As a damper's rod enters its cylinder it displaces 1.4 cm³ of oil, and this sliding part makes room for it, with 0.8 cm³ more for warm oil. The damper holds about 22 cm³, filled at 20 °C and used from -10 to 80 °C. It works in a 22 mm aluminium bore, with oil above and a spring below. Distances run down from the bore's flat roof. A 3 mm oil port in the wall is centred at 1.7 mm, and its lower edge must never meet a seal. A valve head 6.4 mm across hangs 1.2 mm from the roof, 7.6 mm off centre. Oil leaves for the damper through a 3.5 mm hole in a valve seat 7 mm across, screwed in flush at the roof's centre. The smooth bore ends at 13.1 mm; the spring, 14 mm outside, stands on a floor at 25 mm. Pressure is 1.3 to 2.2 bar at 20 °C, and 4,000 are made a year.

Pressure is low, so strength hardly matters; the seal's position does. The part is turned from 6061 bar.

The body is 21.92 mm across and 6 mm high, with a groove for one 19 x 1.5 mm O-ring, squeezed 15%. Taking up 1.4 cm³ moves it 3.7 mm. From rest, with its top 1.4 mm off the roof, that leaves 2.7 mm before the groove reaches the end of the smooth bore, or 1.0 cm³ for warm oil. That is enough: 22 cm³ of oil grows by 0.07% per °C and its aluminium housing by 0.007%, which makes 0.83 cm³ by 80 °C, or 2.2 mm. An O-ring of 2 mm cord needs a groove 0.7 mm wider. With hot oil and the rod fully in, that groove would run 0.2 mm past the smooth bore, and the seal might leak.

A crown 8.2 mm across and 1.7 mm high stops it against the roof. The groove then ends just below the port, and the body clears the valve head by 0.5 mm. The crown itself passes beside that head with 0.3 mm to spare. It is bored out to 5 mm. On the roof it covers the valve seat, but it gets there only when oil is missing: cooling to -10 °C takes 0.4 cm³, or 1.1 mm of the 1.4 mm. Oil that comes back through the port lifts it off again.

A pocket 15 mm wide and 3.6 mm deep underneath centres the spring and gives it 3.6 mm more length in the same space. Its depth also sets where the piston rests: at 4 mm it would rest 0.4 mm further from the roof, and hot oil would have less than 0.1 mm to spare.

The model, in CadQuery:

```python
"""Reservoir piston. Heights run up from its underside; the crown, on top, faces the bore's roof."""

import cadquery as cq

LEAD_IN = 0.4
BORE = 22
GROOVE_R = 9.72  # for an O-ring 19 x 1.5
GROOVE_W = 2
GROOVE_Z = 3.35  # as high as the return port allows, which leaves the most room for warm oil
FLOAT_H = 6
FLOAT_POCKET = 3.6  # sets how far from the roof the spring holds the piston
SPRING_POCKET_D = 15
CROWN_D, CROWN_BORE, CROWN_H = 8.2, 5, 1.7  # meets the reservoir's roof before the ring reaches the return port


def groove(r, root, z, width):
    """A groove in an outline that runs upward."""
    return [(r, z - width / 2), (root, z - width / 2), (root, z + width / 2), (r, z + width / 2)]


def barrel(r, z0, z1, *grooves, edge=LEAD_IN):
    """A round outline with a lead-in at both ends."""
    return [(r - edge, z0), (r, z0 + edge), *[p for g in grooves for p in groove(r, *g)], (r, z1 - edge), (r - edge, z1)]


FIT_R = BORE / 2 - 0.04
FLOAT = [*barrel(FIT_R, 0, FLOAT_H, (GROOVE_R, GROOVE_Z, GROOVE_W)), (CROWN_D / 2, FLOAT_H), (CROWN_D / 2, FLOAT_H + CROWN_H)]


def revolved(*points):
    """A round piece from its half section in the XZ plane."""
    return cq.Workplane("XZ").polyline(points).close().revolve(360, (0, 0, 0), (0, 1, 0))


result = revolved((0, FLOAT_POCKET), (SPRING_POCKET_D / 2, FLOAT_POCKET), (SPRING_POCKET_D / 2, 0), *FLOAT, (CROWN_BORE / 2, FLOAT_H + CROWN_H), (CROWN_BORE / 2, FLOAT_H), (0, FLOAT_H))
```
